- Carries a bought tyre of 110 x 42 mm on a camera rover's steered wheel.
- Datum: the outer end of the hub's hexagon; outboard is positive.
- Hub: hexagon 17 mm across flats, corners trimmed to 18.9 mm, from -6 to 0; then an M10 x 1 thread up to +9. The nut is 5.5 mm high and 14.3 across flats, tightened to 2.5 N m.
- Tyre: its beads sit on 79 mm, 37 mm over both, and are glued. Its middle must lie at -12.
- The steering knuckle reaches out to -20 and needs a clear 40 mm round the axis.
- Loads: 55 N on the tyre, 2 N m of drive or braking.
- Gallery floors and dry park paths.
- 240 a year.

At 240 a year a mould isn't needed: nylon rod, turned from both sides, gives the shape and is tough enough for knocks.

The tyre's middle lies inboard of the hexagon and the knuckle has to go inside, so the web sits near the outer edge and the rest is open. The barrel is 40 mm wide with a 74 mm bore, 2.5 mm thick under the beads. Lips of 84 mm, 1.5 wide, keep the beads in place.

The web is clamped between hexagon and nut. It is 3 mm thick there, and thickens outward to the barrel. The nut pulls with about 2.5/(0.2 x 0.010) = 1,250 N on 97 mm², or 13 MPa, which PA6 bears.

A 28 mm boss, 6 mm deep, holds the milled hexagon. It is 17.1 mm across flats. The corners have a radius of 1.7 mm for the cutter, and still clear the hub's trimmed ones.

The model, in CadQuery:

```python
"""Rim. Its z runs outboard from the barrel's inboard edge; the brief's datum, the outer end of the hub's hexagon, lies at z = 32."""

import math

import cadquery as cq

RIM_D, RIM_SEAT_D, RIM_BORE, RIM_W, RIM_LIP = 84, 79, 74, 40, 1.5
RIM_BOSS_Z, RIM_WEB_Z, RIM_FACE_Z = 26, 32, 35
HEX_AF = 17
HUB_THREAD = 10


def section(*corners):
    """The half section of a turned piece: corners (diameter, z)."""
    return cq.Workplane("XZ").polyline([(d / 2, z) for d, z in corners]).close()


rim = section(
    (RIM_BORE, 0.4), (RIM_BORE + 2 * 0.4, 0),  # 0.4 mm chamfer
    (RIM_D, 0), (RIM_D, RIM_LIP), (RIM_SEAT_D, RIM_LIP), (RIM_SEAT_D, RIM_W - RIM_LIP), (RIM_D, RIM_W - RIM_LIP),
    (RIM_D, RIM_W), (RIM_D - 6, RIM_W), (RIM_BORE, RIM_W - 1.5), (20, RIM_FACE_Z), (HUB_THREAD + 0.1, RIM_FACE_Z),
    (HUB_THREAD + 0.1, RIM_BOSS_Z), (28, RIM_BOSS_Z), (28, RIM_WEB_Z), (RIM_BORE, RIM_WEB_Z),
).revolve(360, (0, 0), (0, 1))

# 17 mm wheel hexagon
socket = (
    cq.Workplane("XY", origin=(0, 0, RIM_BOSS_Z))
    .polygon(6, (HEX_AF + 0.1) / math.cos(math.radians(30)))
    .extrude(RIM_WEB_Z - RIM_BOSS_Z)
    .edges("|Z")
    .fillet(1.7)
)

result = rim.cut(socket)
```
